- Covers the belt drive on a robot's moving head.
- Datum: pulley axis on the head plate's front face; x right, z up.
- Inside: idlers 92 mm across at x 94.5, z ±60, their faces 79 mm forward; pins end 81 mm forward.
- Posts for M5 screws, 85 mm high, at (−15, 66), (50, −140) and (50, −266).
- An arm moves from x 124 rightward. A box on it passes in front, from x 20 rightward and 94 mm forward.
- Behind the plate a beam passes, from z −321 to −91.
- A fixed hood slopes from (−18, −121) up to (−140, 15); the head can overrun toward it by 19 mm.
- A rear cover meets this one 61 mm behind the datum face.
- Must come off for belt changes. 400 a year.

At 400 a year a large injection tool would not pay, so the cover is thermoformed ABS with a 2.5 mm wall, trimmed on a router. Forming asks for 2.5° of draft and 6 mm edges.

Its front rests on the posts, clears the idler pins by 4 mm and leaves 6 mm to the passing box, but only 3 mm over the two screw heads at x 50. The right side is cut open at x 122, which leaves the arm its channel. The lower left runs parallel to the hood, 17 mm away at the closest; a 19 mm overrun uses 14 mm of that. A notch 240 mm high lets the beam through with 5 mm above and below.

Three screws hold the front, and one more, at a strap across the seam, keeps it flush with the rear cover. The edge stops 0.5 mm short of the seam. Two lens-shaped hollows mark the front, cut through by the open side. Behind the upper one the wall bulges in by 4 mm, to within 2 mm of the lower idler's face.

CAD program (build123d, mm):

```python
"""Head front. The brief's datum lies at x 140, y -39, z 206 here; y points back."""

import math
from functools import cache
from build123d import *

RIGHT, BACK, UP = Vector(1, 0, 0), Vector(0, 1, 0), Vector(0, 0, 1)
FRONT = -BACK
CUT = Mode.SUBTRACT
CLEAR = {3: 3.4, 4: 4.5, 5: 5.5, 6: 6.6, 8: 9, 10: 11, 12: 13.5}  # ISO 273 medium
GUIDE = {15: (15, 15, 4, 9.7, 34, 73, 24, 26, 6), 25: (23, 22, 6, 13, 48, 84, 36, 35, 8)}
COVER_WALL, COVER_DRAFT, COVER_EDGE = 2.5, 2.5, 6
CAPTIVE = {"lock": {5: (10, 0.6), 6: (11, 0.7), 10: (18, 0.9)}, "spring": {4: (9, 0.5), 5: (10, 0.5)}}
GILL = (104, 14, 4)
SEAM_SCREW = 11
BOOM_H = 230
PLATE_T, PLATE_BACK = 15, -GUIDE[15][6]
PLATE_FRONT = PLATE_BACK - PLATE_T
HEAD_COVER = [(15, 231), (150, 86), (150, -159), (405, -159), (405, 363), (260, 351), (15, 293)]
HEAD_BEVELS = [8, 6, 6, 4, 10, 10, 22]
HEAD_BEVEL_DEPTH = 30
HEAD_SEAM = 22
HEAD_CHANNEL = (262, 374)
HEAD_CAP, HEAD_CAP_Y = [(52, 275), (396, 275), (386, 379), (76, 379)], (-72, 128)
HEAD_GILLS, HEAD_STRAPS = [(255, 42), (255, 162)], [(3, 16)]
HEAD_FRONT_POST = 85
HEAD_FRONT_POSTS = [(125, 272), (190, 66), (190, -60)]


def facing(point, way, x_dir=None):
    """A place whose z points that way."""
    return Plane(point, x_dir=x_dir or (BACK if abs(Vector(way).X) > 0.5 else RIGHT), z_dir=way).location


def at_y(points, y):
    return [(x, y, z) for x, z in points]


def slab(x, y, z, mode=Mode.ADD):
    with Locations((min(x), min(y), min(z))):
        Box(abs(x[1] - x[0]), abs(y[1] - y[0]), abs(z[1] - z[0]), align=Align.MIN, mode=mode)


def boss(points, way, d, length, mode=Mode.ADD):
    with Locations(*(facing(p, way) for p in points)):
        Cylinder(d / 2, length, align=(Align.CENTER, Align.CENTER, Align.MIN), mode=mode)


def drill(points, way, d, depth):
    boss(points, way, d, depth, CUT)


def rounded(plane, middle, w, h, radius):
    with BuildSketch(plane) as sketch:
        with Locations(middle):
            RectangleRounded(w, h, radius) if 2 * radius < min(w, h) else SlotOverall(max(w, h), min(w, h), rotation=90 * (h > w))
    return sketch.sketch


def across(y):
    """The upright plane at y, with x to the right and z up."""
    return Plane.XZ.offset(-y)


def inset(points, gaps, closed=True):
    """The polygon or line with each side moved to its left by its gap."""
    points = [Vector(p) for p in points]
    sides = [(b - a).normalized() for a, b in zip(points, points[1:] + points[:closed])]
    gaps = gaps if isinstance(gaps, list) else [gaps] * len(sides)
    out = []
    for k, p in enumerate(points):
        if closed or 0 < k < len(sides):
            p += (sides[k] * gaps[k - 1] - sides[k - 1] * gaps[k]) / sides[k - 1].cross(sides[k]).Z
        else:
            p += UP.cross(sides[k - bool(k)]) * gaps[0]
        out.append((p.X, p.Y))
    return out


def crowned(points, rim, crown, bevels, bevel_depth, planes=(), draft=COVER_DRAFT, less=0, beyond=16):
    """The outside of a formed cover: an upright outline at y = rim, drawn with draft to y = crown and bevelled there. It runs on past the rim, as its tool does."""
    way, lean = math.copysign(1, crown - rim), math.tan(math.radians(draft))
    depth = abs(crown - rim)
    rows = [(-beyond, -beyond * lean), (depth - bevel_depth, (depth - bevel_depth) * lean), (depth, [depth * lean + b for b in bevels])]
    rings = [at_y(inset(points, gaps), rim + way * h) for h, gaps in rows]
    sides = [[a[k - 1], a[k], b[k], b[k - 1]] for a, b in zip(rings, rings[1:]) for k in range(len(points))]
    with BuildPart() as part:
        add(Solid(Shell([Face(Wire.make_polygon(corners)) for corners in (rings[0], rings[-1], *sides)])).fix())
        for plane in planes:
            split(bisect_by=plane, keep=Keep.BOTTOM)
        if less:
            offset(amount=-less, kind=Kind.INTERSECTION)
        fillet([edge for edge in part.edges() if (edge.center().Y - rim) * way > less + 1 - beyond], COVER_EDGE - less)
    return part.part


def inside(body):
    with BuildPart() as part:
        add(body)
        offset(amount=-COVER_WALL, kind=Kind.INTERSECTION)
    return part.part


def gill(x, y, z, length, more):
    """The spindle that leaves a lens-shaped hollow in a front face at y."""
    _, width, depth = GILL
    thick = (width * width / 4 + depth * depth) / (2 * depth)
    sweep = (length * length / 4 + depth * depth) / (2 * depth)
    end = math.sqrt((sweep + more) ** 2 - (sweep - thick) ** 2)
    with BuildPart() as part:
        with BuildSketch(Plane((x, y + depth - thick, z), x_dir=RIGHT, z_dir=BACK)):
            with BuildLine():
                ThreePointArc((-end, 0), (0, thick + more), (end, 0))
                Line((end, 0), (-end, 0))
            make_face()
        revolve(axis=Axis((x, y + depth - thick, z), RIGHT))
    return part.part


def seam_places(points, seam, straps):
    """Places on the seam between two shells, with z out of the wall and y across the seam."""
    places = []
    for side, run in straps:
        a, b = (Vector(p) for p in at_y([points[side], points[(side + 1) % len(points)]], seam))
        way = (b - a).normalized()
        places.append(Plane(a + way * run, x_dir=-way, z_dir=BACK.cross(way)).location)
    return places


def seam_screws(places, way):
    """Where the straps' screws bear on the shell that lies that way."""
    sunk = (SEAM_SCREW - CAPTIVE["spring"][4][0] / 2) * math.tan(math.radians(COVER_DRAFT))
    return [Pos(way * SEAM_SCREW) * place * Pos(0, 0, -sunk) for place in places]


def seam_holes(places, way):
    for screw in seam_screws(places, way):
        drill([screw.position], -Plane(screw).z_dir, CLEAR[4], 2 * COVER_WALL)


def shell_of(bodies, x=(-999, 999), y=(-999, 999), z=(-999, 2999)):
    """The wall between a cover's outside and its tool, trimmed to a box."""
    add(bodies[0])
    add(bodies[1], mode=CUT)
    slab(x, y, z, Mode.INTERSECT)


HEAD_FRONT = PLATE_FRONT - HEAD_FRONT_POST - COVER_WALL
TRIM_R = 8
HEAD_SEAMS = seam_places(HEAD_CAP, HEAD_SEAM, HEAD_STRAPS)
HEAD_NOTCH, HEAD_NOTCH_Y = ((260, 0), 360, BOOM_H + 10), PLATE_BACK


def notch(window, y0, y1):
    extrude(rounded(across(y0), *window, TRIM_R), abs(y1 - y0), dir=(0, y1 - y0, 0), mode=CUT)


@cache
def head_bodies(crown):
    main = crowned(HEAD_COVER, HEAD_SEAM, crown, HEAD_BEVELS, HEAD_BEVEL_DEPTH)
    cap = crowned(HEAD_CAP, HEAD_SEAM, HEAD_CAP_Y[crown > HEAD_SEAM], [8, 8, 22, 10], 16)
    bodies = main + cap, inside(main) + inside(cap)
    return bodies if crown > HEAD_SEAM else [body - [gill(x, crown, z, GILL[0], more) for x, z in HEAD_GILLS] for body, more in zip(bodies, (0, COVER_WALL))]


with BuildPart() as part:
    shell_of(head_bodies(HEAD_FRONT), x=(0, HEAD_CHANNEL[0]), y=(HEAD_FRONT - 1, HEAD_SEAM - 0.5))
    notch(HEAD_NOTCH, HEAD_SEAM, HEAD_NOTCH_Y)
    drill(at_y(HEAD_FRONT_POSTS, HEAD_FRONT), BACK, CLEAR[5], COVER_WALL)
    seam_holes(HEAD_SEAMS, FRONT)

result = part.part
```
